The door of a benchtop oven hangs on two hinges bolted to a front panel only 2 mm thick. This part stands behind the panel and gives the bolts their threads.

Positions are (across, up) from the cabinet's lower outer corner on the hinge side.

- Bolts: M6 at 20 and 52 across, 51.5 and 639 up.
- Load: 100 N on the handle of the fully opened door, 630 from the pivot, is shared by both hinges as a twist about an upright axis.
- It should tie floor and roof together. The floor's upper face is at 2, the roof's underside at 672.5, the side skin's inner face at 1.5. A floor flange stands along that skin, out to 3.5 across and up to 30.
- The panel's opening for the hot chamber is 570 × 588, corner radius 42, centred at (339, 345). Nothing may project into it.
- Insulation begins 9 behind the panel, so no spanner reaches in.

Quantity: 600 a year.

No one can hold a nut behind the panel, so the threads are tapped in a plate: 6 mm S235, laser cut, with four M6 holes made in a jig. It leaves 3 mm to the insulation.

Each hinge takes 100 × 630 / 2 = 31.5 N m. Its bolts are 32 apart, so one is pulled with about 1 kN. Over 6 mm of thread that is 1,000 / (π × 5 × 6) = 11 MPa in shear. The panel alone would offer two turns.

The plate is a post from floor to roof, 51.5 wide beside the opening. That is too narrow for the bolts at 52 across, whose holes would break out at its edge. At both ends it therefore widens to 120 across and follows the opening's round corners, where there is metal for them. Along the opening its edge stays 1 mm back from the panel's.

At the lower outer corner it steps in to 8 across, up to 32, and so clears the floor's flange by 4.5 mm at its side and by 2 mm above it.

CAD program (CadQuery, mm):

```python
"""Hinge nut plate.

x is across and z is up from the ground under the castors, so the brief's datum lies at x = 0, z = 82.
y runs from the cabinet's rear to its front; the front panel's back is y = 623.
"""

import cadquery as cq

BOTH = (-1, 1)
DEPTH = 625
HEIGHT = 674
BOTTOM = 82  # the castors' height
TOP = BOTTOM + HEIGHT
SHEET, PLATE = 1.5, 2  # skins; base and front panel
FLOOR = BOTTOM + PLATE
RELIEF = 4  # notch at a folded corner
SILL = 30  # the base's side flanges
AXIS_X, AXIS_Z = 339, 427  # axis of chamber and door
NUT_PLATE_T = 6
POST_END = 120
CHAMBER_W = 502
CHAMBER_H = 520
CORNER = 8
RIM_W = 30
RIM_GAP = 4
DOOR_H = 645
DOOR_BOTTOM = AXIS_Z - DOOR_H / 2
HINGE_X = 36
HINGE_T = 5
HINGE_BOLT_AT = 35
HINGE_BOLT_SPAN = 32
BUSH_FLANGE = 1
LOWER_HINGE_Z = DOOR_BOTTOM - BUSH_FLANGE - HINGE_T
HINGE_BOLT_ZS = (LOWER_HINGE_Z + HINGE_BOLT_AT, TOP - HINGE_BOLT_AT)
HINGE_BOLTS = [(HINGE_X + s * HINGE_BOLT_SPAN / 2, z) for z in HINGE_BOLT_ZS for s in BOTH]


clear = RIM_W + RIM_GAP + 1
chamber = (
    cq.Workplane("XZ", origin=(0, DEPTH - PLATE, 0))
    .center(AXIS_X, AXIS_Z)
    .rect(CHAMBER_W + 2 * clear, CHAMBER_H + 2 * clear)
    .extrude(NUT_PLATE_T)
    .edges("|Y")
    .fillet(CORNER + clear)
)
bolts = cq.Workplane("XZ").pushPoints(HINGE_BOLTS).circle(6 / 2).extrude(-DEPTH)

post = (
    cq.Workplane("XZ", origin=(0, DEPTH - PLATE, 0))
    .polyline([
        (2 * RELIEF, FLOOR),
        (POST_END, FLOOR),
        (POST_END, TOP - SHEET),
        (SHEET, TOP - SHEET),
        (SHEET, FLOOR + SILL),
        (2 * RELIEF, FLOOR + SILL),
    ])
    .close()
    .extrude(NUT_PLATE_T)
    .edges("|Y")
    .fillet(2.5)
    .cut(chamber)
    .cut(bolts)
)

result = post
```
